- Two of these hold the upper ends of four LED filaments in a glass bulb. Each joins an opposite pair, electrically too.
- Datum: centre of a glass button on the lamp's axis, 6.5 mm across and 3.5 mm high. The piece goes in while the button is soft.
- Each filament ends in a flat tab, 0.2 mm thick and 0.8 mm wide radially, its middle about 7.1 mm from the axis. The tab's plane contains the axis. Bare metal runs from 2.8 mm below the datum to 1.4 mm above, for spot welding.
- The two pieces cross at right angles, centres 1 mm apart in height, with 136 V between them.
- Load: half of a 0.16 g filament at each end, at 50 g of shock.
- Helium inside; the button seals no gas.
- Quantity: 1,000,000 a year.

The two tabs face each other across the axis, so a straight wire laid against their flat sides reaches both. It needs no bends and can be pushed through the soft button in one stroke. It is cut from straightened, nickel-plated steel wire; with no gas to seal, a glass-matched alloy isn't needed.

The diameter is 0.3 mm. From the button's edge to the weld is about 3.9 mm, and half a filament at 50 g pulls 0.039 N, which gives 57 MPa, well under the yield of soft steel. Where the two wires cross, 0.7 mm of glass is left between them.

The length is 16 mm. Each end stands 8 mm from the middle, about 0.5 mm past the tab's outer edge, so the weld doesn't fall on the cut end.

The model, in OpenSCAD:

```openscad
// Top wire, along X. The origin is the wire's own middle; in the lamp that lies
// 0.5 mm above or below the button's centre, and 0.25 mm to one side of it.

$fn = 96;

top_wire_d = 0.3;
top_wire_l = 16;

rotate([0, 90, 0])
    cylinder(d = top_wire_d, h = top_wire_l, center = true);
```
